When someone releases a robot's wheel brake by hand, a lever presses a safety switch that cuts the drives. Design what holds this switch above the chassis plate.

Datum: on the plate, under the middle of the switch's front face; y runs backward, z up. The switch fills x ±6, y 0 to 20, z 58 to 90. Two holes for M3 cross it along x, at y 11, z 63 and 85. Its lead leaves downward. The plate has two M4 threads at x 11, y 5.5 and 16.5.

The lever comes from in front, pushes backward with up to 20 N at z 74, and uses 4.3 of the plunger's 5 mm stroke. The switch must open after 1.5. Dry, some vibration. 2,000 a year.

The switch needs a side wall to bolt to and a foot under it, which is one L of 3 mm S235, laser-cut with a single bend. The wall stands against the switch's side at x −6 and is 22 wide along the push. The lever therefore loads it edgewise: 20 × 74 = 1,480 N mm over 242 mm³ is 6 MPa. It won't give enough to spoil the 0.7 mm of stroke left over.

The wall's holes are tapped M3, so the switch goes on without nuts. The foot turns in under the switch and has 4.5 mm clearance holes. Their play of 0.25 each way also stays inside the spare stroke: the screws are 11 apart and 11 beside the plunger, so a foot set askew shifts it by 0.25 × √5 = 0.56 at most. The space between foot and switch is left open for the lead. Powder coated.

The part in FreeCAD (millimetres):

```python
"""Switch bracket. The origin lies on the wheel axle's centre line; the brief's datum is at (0, 78, 115)."""

import math

import FreeCAD as App
import Part
from FreeCAD import Vector

SIDES = (1, -1)  # the upper or rear hole of a pair, then the lower or front one
UPWARD = Vector(0, 0, 1)
LEFTWARD = Vector(1, 0, 0)
CLEAR = {3: 3.4, 4: 4.5, 5: 5.5, 6: 6.6, 8: 9}  # ISO 273 medium
PLATE, FLAT, SHEET = 6, 5, 3  # a tapped plate is as thick as its thread, or has a nut behind it
BEND_R = {PLATE: 6, FLAT: 5, SHEET: 4}
CHASSIS_Z = 215
WHEEL_D = 200
AXLE_Z = WHEEL_D / 2
WORM_Y = 30
BRAKE_PIN = (WORM_Y + 35, 169)
SWITCH_SIZE = (12, 20, 32)
SWITCH_Y = BRAKE_PIN[0] + 13
SWITCH_Z = BRAKE_PIN[1] + 20
SWITCH_BOLTS = [(SWITCH_Y + 11, SWITCH_Z + s * 11) for s in SIDES]  # y, z
SWITCH_FEET = [(11, SWITCH_Y + 11 + s * 5.5) for s in SIDES]  # x, y


def holes(shape, places, way, d, depth=40):
    """Holes along the screws that stand at these places."""
    return shape.cut([Part.makeCylinder(d / 2, depth + 1, place + way, -way) for place in places])


def facing(x, z):
    """A point on the upright plane at the bracket's front."""
    return Vector(x, SWITCH_Y, z)


SWITCH_HOLES = [Vector(SWITCH_SIZE[0] / 2, y, z) for y, z in SWITCH_BOLTS]

web, foot = -(SWITCH_SIZE[0] + SHEET) / 2, CHASSIS_Z - AXLE_Z + SHEET / 2
top, end = SWITCH_Z + SWITCH_SIZE[2] / 2, web + 27
half = SHEET / 2
radius = BEND_R[SHEET]

# centre of the bend, and the middles of its inner and outer arcs
bend_x, bend_z = web + half + radius, foot + half + radius
inner = radius * math.sqrt(0.5)
outer = (radius + SHEET) * math.sqrt(0.5)

section = Part.Wire([
    Part.makeLine(facing(web - half, top), facing(web - half, bend_z)),
    Part.Arc(
        facing(web - half, bend_z),
        facing(bend_x - outer, bend_z - outer),
        facing(bend_x, foot - half),
    ).toShape(),
    Part.makeLine(facing(bend_x, foot - half), facing(end, foot - half)),
    Part.makeLine(facing(end, foot - half), facing(end, foot + half)),
    Part.makeLine(facing(end, foot + half), facing(bend_x, foot + half)),
    Part.Arc(
        facing(bend_x, foot + half),
        facing(bend_x - inner, bend_z - inner),
        facing(web + half, bend_z),
    ).toShape(),
    Part.makeLine(facing(web + half, bend_z), facing(web + half, top)),
    Part.makeLine(facing(web + half, top), facing(web - half, top)),
])

bracket = Part.Face(section).extrude(Vector(0, 22, 0))
bracket = holes(bracket, SWITCH_HOLES, LEFTWARD, 3)
bracket = holes(bracket, [Vector(x, y, foot + half) for x, y in SWITCH_FEET], UPWARD, CLEAR[4])

result = bracket
Part.show(result)
```
